This is the left upright of a milling machine's portal; we need 150 a year. Sizes in mm: "up" from the foot, "in" from the outer face, "back" from the plane of the X rails' tops.

- Bed pad: 132 wide, from -50 to 252 back. M12 threads 24 and 108 in, at -33 and 235 back; 10 mm pins 66 in, same rows.
- Beam: rests 446 up, 20 to 235 back. Its M12 threads are 178 in, at 77 and 165 back. Its M12 bolts from above come 42 in, at 98 and 185 back. Pivot pin: 10 mm, 42 in, 121 back.
- Oil pump outside: M6 at 53 and 195 back, 334 up. Tube grommets, 6.6 mm: 55 and 113 back, 393 up; one tube leaves rearward, one upward into the beam's 20 mm hole, 90 in and 121 back. Earth screw: M6, 205 back, 284 up.
- Table and work pass 146 in, up to 332 up.

Load: 800 N sideways at the head.

The beam's inner bolts lie 178 mm in, but the table passes at 146. So the column stays 132 mm wide to 342 mm up, and only then flares to a 214 mm head. Three gussets carry the flare, and the two bays between them leave the inner bolts open from below.

It is a hollow grey iron sand casting with 14 mm side walls. At the neck I is about 22 × 10⁶ mm⁴, so 800 N at the head bends it 800 × 446³ / (3 × 100,000 × 22 × 10⁶) = 0.011 mm. The front slopes out towards the foot, where the body is 233 mm deep against 193 at the neck. The foot flange is 33 mm thick and the head 25, which gives the beam bolts their thread.

Foot and head are milled. The foot flange is drawn without draft over its 132 mm depth, so a plain pattern would tear the sand: two side cores, one in front and one behind, form its front, rear and upper faces, which also keeps the bolt seats square. They are two more cores to make and set for each casting. The 1° draft of the other walls would spare them, but it would tilt the bolt seats and thin the flange by 132 × tan 1° = 2.3 mm at its inner edge. An opening in the rear wall lets one oil tube out, and a 54 mm hole in the head passes the other.

CAD program (CadQuery, mm):

```python
"""Left column: x runs back, y up and z in, from the brief's datums, so UP points in.

PUMP_Z and EARTH_Z are heights over the bed's underside, 516 below the foot.
"""

import cadquery as cq

DRAFT = 1  # on moulded walls
BLEND = 3
STOCK = 4  # on cast faces that are milled
PITCH = {3: 0.5, 4: 0.7, 5: 0.8, 6: 1, 8: 1.25, 12: 1.75, 16: 2}
TAP_DRILL = {3: 2.5, 4: 3.3, 5: 4.2, 6: 5, 8: 6.8, 12: 10.2, 16: 14}
CLEARANCE = {3: 3.4, 4: 4.5, 5: 5.5, 6: 6.6, 8: 9, 12: 13.5}
BIG_DOWEL = (10, 30)
CLAMPING_HOLE = 6.6  # here it takes the tube grommets
COLUMN_W = 132
COLUMN_SEAT = 516
COLUMN_H = 446
COLUMN_WALL = 14
FLANGE_FRONT, FLANGE_REAR, FLANGE_T = -50, 252, 33
SHIN_Y, SHIN_TOP, NECK_Y, NECK_FOOT, COLUMN_REAR = -15, 117, 25, 290, 218
HEAD_W, HEAD_T, HEAD_NOSE, GUSSET_FOOT, GUSSET_T = 214, 25, 30, 342, 16
FOOT_BOLT_Y, FOOT_BOLT_IN = (-33, 235), (24, 108)
HEAD_BOLTS, BEAM_BOLTS = [(77, 178), (165, 178)], [(98, 42), (185, 42)]  # from below and from above: how far back, and in from the outer face
HEAD_MID, HEAD_DOWEL_IN, HEAD_HOLE_IN, HEAD_HOLE_D = 121, 42, 90, 54
HAND_HOLE = (250, 390, 36, 96)  # in the rear wall
TEE_UP = 6
TEE_ARM = 16
PUMP_Y = 124
PUMP_Z = 832
PUMP_LID = 8
PUMP_HEAD_H = 63
PUMP_EARS = 142
PUMP_EAR_Z = 18
PUMP_OUTLET = (-40, 26)
TUBE_BEND = 13
PUMP_TOP = PUMP_LID + PUMP_HEAD_H
EARTH_Y = 205
EARTH_Z = 800
SIDES = (-1, 1)


def block(x0, x1, y0, y1, z0, z1):
    return cq.Workplane("XY").box(x1 - x0, y1 - y0, z1 - z0, centered=False).translate((x0, y0, z0))


def holes(plane, origin, spots, kind, d, depth):
    """Like holes that run along the plane's normal. kind: drill, ream or tap."""
    mouths = cq.Workplane(plane, origin=origin).pushPoints(spots)
    tool = mouths.circle(d / 2).extrude(depth)
    if kind == "drill":
        return tool
    if kind == "tap":
        bore, full_depth = TAP_DRILL[d], depth + 3 * PITCH[d]  # 3 pitches of drilled hole beyond a thread
    else:
        bore, full_depth = d - 0.2, depth + 1.5
    drilled = cq.Workplane(plane, origin=origin).pushPoints(spots).circle(bore / 2).extrude(full_depth)
    return tool.union(drilled)


def column_body():
    """The column on its outer face: foot flange, sloping front, and a head that flares inward.

    Two side cores form the flange's front, rear and upper faces, which have no draft so that the bolt seats are square.
    """
    top = COLUMN_H + 2 * STOCK
    outline = [(SHIN_Y, 10), (COLUMN_REAR, 10), (COLUMN_REAR, top), (NECK_Y, top), (NECK_Y, NECK_FOOT), (SHIN_Y, SHIN_TOP)]
    flare = [(0, 0), (COLUMN_H, 0), (COLUMN_H, HEAD_W), (COLUMN_H - HEAD_NOSE, HEAD_W), (GUSSET_FOOT, COLUMN_W), (0, COLUMN_W)]
    side = cq.Workplane("YZ", origin=(FLANGE_FRONT, 0, 0)).polyline(flare).close().extrude(FLANGE_REAR - FLANGE_FRONT)
    flange = block(FLANGE_FRONT, FLANGE_REAR, 0, FLANGE_T, 0, COLUMN_W).edges("|Z and >Y").fillet(2)
    flange_corners = cq.selectors.BoxSelector((SHIN_Y - 5, FLANGE_T - 1, 1), (COLUMN_REAR + 5, FLANGE_T + 1, COLUMN_W - 1))
    gusset_corner = cq.selectors.BoxSelector((NECK_Y, GUSSET_FOOT - 1, COLUMN_W - 1), (COLUMN_REAR, GUSSET_FOOT + 1, COLUMN_W + 1))
    return (
        cq.Workplane("XY")
        .polyline(outline)
        .close()
        .extrude(HEAD_W, taper=DRAFT)
        .intersect(side)
        .union(flange)
        .edges(flange_corners + gusset_corner)
        .fillet(5)
    )


def column_cores():
    wall, under = COLUMN_WALL + 2, COLUMN_H - HEAD_T
    outline = [(SHIN_Y + wall, FLANGE_T), (COLUMN_REAR - wall, FLANGE_T), (COLUMN_REAR - wall, under), (NECK_Y + wall, under), (NECK_Y + wall, NECK_FOOT), (SHIN_Y + wall, SHIN_TOP)]
    inside = (
        cq.Workplane("XY", origin=(0, 0, COLUMN_WALL))
        .polyline(outline)
        .close()
        .extrude(COLUMN_W - 2 * COLUMN_WALL)
        .edges("|Z")
        .fillet(8)
        .faces("|Z")
        .edges()
        .fillet(5)
    )
    foot_hole = cq.Workplane("ZX", origin=(110, -20, COLUMN_W / 2)).rect(80, 160).extrude(FLANGE_T + 30).edges("|Y").fillet(12)
    head_hole = cq.Workplane("ZX", origin=(HEAD_MID, under - 10, HEAD_HOLE_IN - 4)).circle(HEAD_HOLE_D / 2).extrude(HEAD_T + 30)
    hand_hole = block(COLUMN_REAR - wall - 10, COLUMN_REAR + 10, *HAND_HOLE).edges("|X").fillet(25)
    cores = [inside.union(foot_hole).union(head_hole).union(hand_hole)]
    for x0, x1 in ((NECK_Y + GUSSET_T + 2, HEAD_MID - GUSSET_T / 2), (HEAD_MID + GUSSET_T / 2, COLUMN_REAR - GUSSET_T - 2)):
        bay = block(x0, x1, GUSSET_FOOT - 10, under, COLUMN_W, HEAD_W + 10)
        cores.append(bay.edges("|Z").fillet(5).faces("<Z").edges().fillet(BLEND))
    return cores


FOOT = ("ZX", (0, 0, 0))  # spots are in, back
HEAD = ("XZ", (0, COLUMN_H, 0))  # spots are back, in
OUTER = ("XY", (0, 0, 0))  # spots are back, up
COLUMN_HOLES = [
    holes(*FOOT, [(inset, y) for y in FOOT_BOLT_Y for inset in FOOT_BOLT_IN], "drill", CLEARANCE[12], FLANGE_T + 2),  # foot bolts
    holes(*FOOT, [(COLUMN_W / 2, y) for y in FOOT_BOLT_Y], "ream", BIG_DOWEL[0], BIG_DOWEL[1] / 2 + 1),  # foot dowels
    holes(*HEAD, HEAD_BOLTS, "drill", CLEARANCE[12], HEAD_T + 2),  # head bolts
    holes(*HEAD, BEAM_BOLTS, "tap", 12, HEAD_T + 4),  # beam bolts
]
PIVOT_HOLE = holes(*HEAD, [(HEAD_MID, HEAD_DOWEL_IN)], "ream", BIG_DOWEL[0], BIG_DOWEL[1] / 2 + 1)  # head dowel
COLUMN_TUBE_WAYS = [(PUMP_Y + PUMP_OUTLET[0] + s * (TEE_ARM + TUBE_BEND), PUMP_Z + PUMP_TOP + TEE_UP - COLUMN_SEAT) for s in SIDES]
PUMP_HOLES = [
    holes(*OUTER, [(PUMP_Y + s * PUMP_EARS / 2, PUMP_Z + PUMP_EAR_Z - COLUMN_SEAT) for s in SIDES], "tap", 6, COLUMN_WALL + 2),  # pump screws
    holes(*OUTER, COLUMN_TUBE_WAYS, "drill", CLAMPING_HOLE, COLUMN_WALL + 2),  # tube ways
    holes(*OUTER, [(EARTH_Y, EARTH_Z - COLUMN_SEAT)], "tap", 6, 12),  # earth screw
]

column = column_body()
for tool in [*column_cores(), *COLUMN_HOLES, PIVOT_HOLE, *PUMP_HOLES]:
    column = column.cut(tool)

result = column
```
